Between a robot's elbow joint and its forearm tube the arm turns a right angle. This piece makes the turn and lets the cables through.

Datum: the centre of the joint's face, which looks down. The tube's face looks along +x, with its centre at x = 100, z = 93.3 mm.

Both neighbours have a 103.9 mm spigot, 2.5 mm high, and two 4.05 mm holes on a 55.8 mm radius, along y. They slip over 4 x 12 mm pins, which stay in your piece. A split collar with a V groove pulls each joint together. On your side it needs a lip 124 mm across and 3 mm thick, then a 15° flank down to 118 mm, and free space to 7 mm from the face. The neighbours are 146 mm across.

The worst moment is 480 N m, in a brake stop. Three cores with plugs pass inside. Every gram loads the shoulder. 100 a year.

The piece is a hollow bend with two machined ends. I cast it in A356 in sand. The hollow is about 137 mm across but its mouths only 99 mm, so a steel core could not be drawn out; a sand core is shaken out.

The wall is about 4.5 mm. At 480 N m the stress in a straight tube is 480,000 / (π x 70.75² x 4.5) = 6.8 MPa. A tight bend ovals, which raises it about 0.9 / (4.5 / 70.75)^(2/3) = 5.6 times, to 38 MPa. A356 yields at about 80 MPa even as cast, so casting the wall soundly sets the thickness, not strength. The outside keeps the neighbours' 146 mm and turns in one smooth sweep.

At each end the metal thickens inward to a rim 16 mm deep, which gives the collar's lip and flank solid backing. Both ends are milled: a recess 104 mm across and 3 mm deep centres the spigot, and two 3.98 mm holes hold the pins by a light press. The wide bores leave the cables an easy bend. Paint protects the outside.

The model, in CadQuery:

```python
"""Forearm elbow."""

import math
import cadquery as cq

SIDE_STEP = 218.3
FLANK_SLOPE = math.tan(math.radians(15))  # of a clamp's V: by friction alone this piece's collars hold 750 N m each
DOWEL_PRESS = 0.02

# the medium joint's sizes
R, REACH, PORT, WALL, PORT_RIM, HALF = 73, 125, 100, 5.5, 19, 7
LIP_R, LIP_T, FLANK, PILOT_R, PORT_R = 62, 3, 3, 52, 49.5
PIN_D, PIN_L, PIN_R = 4, 12, 55.8
ROOT_R, ROOT_T = LIP_R - FLANK, LIP_T + FLANK * FLANK_SLOPE
ELBOW_FULL, ELBOW_REACH = 1.8, SIDE_STEP - REACH
BEND_STEPS = 40


def section(*points):
    """A round piece from half its section, as (radius, z)."""
    return cq.Workplane("XZ").polyline(points).close().revolve(360, (0, 0, 0), (0, 1, 0)).val()


def drilled(d, depth):
    """A hole from z = 0 up, ending in the drill's point."""
    return section((0, 0), (d / 2, 0), (d / 2, depth), (0, depth + 0.182 * d))


def bend(r, start, reach, end, full):
    """A round limb that rises from z = start and turns at the height reach to end at x = end; full: how squarely it turns."""
    rings = []
    for k in range(BEND_STEPS + 1):
        v = k / BEND_STEPS
        first, middle, last = (1 - v) ** 2, 2 * full * v * (1 - v), v ** 2
        total = first + middle + last
        first, last = first / total, last / total
        across, down = 1 - last, 1 - first
        centre = cq.Vector(end * last, 0, start * first + reach * down)
        # each ring is an ellipse, in four quarters
        rings.append(cq.Wire.assembleEdges([
            cq.Edge.makeEllipse(
                r * math.hypot(across, down), r, centre,
                cq.Vector(down, 0, across), cq.Vector(across, 0, -down),
                angle, angle + 90,
            )
            for angle in (0, 90, 180, 270)
        ]))
    return cq.Workplane(obj=cq.Solid.makeLoft(rings))


def between_rims(hollow, z, x):
    """A casting's hollow, ended at its two rims with a fillet."""
    room = cq.Workplane(origin=(x - 200, 0, z)).box(200, 200, 200, centered=(False, True, False))
    return hollow.intersect(room, clean=False).faces("<Z or >X").edges().fillet(2.2)


def elbow_skin(wall=0):
    return bend(R - wall, HALF, ELBOW_REACH, PORT - HALF, ELBOW_FULL)


def elbow_room():
    return between_rims(elbow_skin(WALL - 1), PORT_RIM - 3, PORT - PORT_RIM + 3)


# the clamp faces, z inward
elbow_ports = [
    cq.Plane(origin=(0, 0, 0), xDir=(0, -1, 0), normal=(0, 0, 1)),
    cq.Plane(origin=(PORT, 0, ELBOW_REACH), xDir=(0, 1, 0), normal=(-1, 0, 0)),
]

# The V lip that the collar grips, around the pilot's recess
port_neck = section(
    (PORT_R, 3), (PILOT_R, 3), (PILOT_R, 0),
    (LIP_R, 0), (LIP_R, LIP_T), (ROOT_R, ROOT_T),
    (ROOT_R, HALF + 1), (PORT_R, HALF + 1),
)
pin_hole = drilled(PIN_D - DOWEL_PRESS, PIN_L / 2 + 1)

elbow = elbow_skin()
for port in elbow_ports:
    elbow = elbow.union(cq.Workplane(obj=port_neck.moved(port.location)), clean=False)
elbow = elbow.cut(elbow_room(), clean=False)
for port in elbow_ports:
    elbow = elbow.cut(cq.Workplane(port).circle(PORT_R).extrude(PORT_RIM - 2), clean=False)
    for x in (PIN_R, -PIN_R):
        pin = pin_hole.moved(port.location * cq.Location(cq.Vector(x, 0, 0)))
        elbow = elbow.cut(cq.Workplane(obj=pin), clean=False)

result = elbow
```
